On the front of a robot's equipment tower, a small cover has to hide and shelter a microphone that stands 5 mm out of the wall, and still let sound reach it. From the point on the wall's outer face where it meets the deck, the microphone sits on the centre line 47 mm up, and two M4 threaded spacers 51 mm to each side at the same height end 38.1 mm out from the wall. A laser scanner 155 mm wide overhangs the place with its underside 80 mm above the deck, the cover is outdoors in rain and within reach of hands, and 150 are needed a year.

Sound has to get in and rain should not hit the microphone directly, so the cover is a channel that is open at the top and bottom, under the scanner's overhang. It is 73 mm high, and leaves 5 mm over the deck and 2 mm under the scanner. Water that gets in runs out below.

I bend it from 1.9 mm 5052 sheet with two bends. The front lies 40 mm out, so its inner face rests on the spacers, and the two sides reach back to the wall. At 156 mm it matches the scanner's width.

The bends have a 10 mm inside radius, made over a radius punch, which leaves no sharp corner for hands and suits the powder coat. Two 4.5 mm holes take the screws.

The part in CadQuery (millimetres):

```python
"""Lower cover."""

import cadquery as cq

SIDES = (-1, 1)
T19 = 1.9
CLEAR = {2: 2.4, 3: 3.4, 4: 4.5, 5: 5.5, 6: 6.6, 8: 9}
CHIN_HALF, CHIN_DEPTH, CHIN_FROM, CHIN_TO, CHIN_SCREW_X, CHIN_SCREW_Z = 78, 40, 5, 78, 51, 47


def rounded_block(half, depth, r):
    """A block over the cover's length, with its two outer long edges rounded."""
    return (
        cq.Workplane("XY", origin=(0, CHIN_FROM, 0))
        .box(2 * half, CHIN_TO - CHIN_FROM, depth, centered=(True, False, False))
        .edges("|Y and >Z")
        .fillet(r)
    )


def make_lower_cover():
    """Stands on the tower's front, whose outer face is z = 0; y runs up from the deck, and z out from the wall."""
    r = 10  # inside bend radius
    cover = rounded_block(CHIN_HALF, CHIN_DEPTH, r + T19).cut(
        rounded_block(CHIN_HALF - T19, CHIN_DEPTH - T19, r)
    )
    screws = (
        cq.Workplane("XY")
        .pushPoints([(s * CHIN_SCREW_X, CHIN_SCREW_Z) for s in SIDES])
        .circle(CLEAR[4] / 2)
        .extrude(CHIN_DEPTH)
    )
    return cover.cut(screws)


result = make_lower_cover()
```
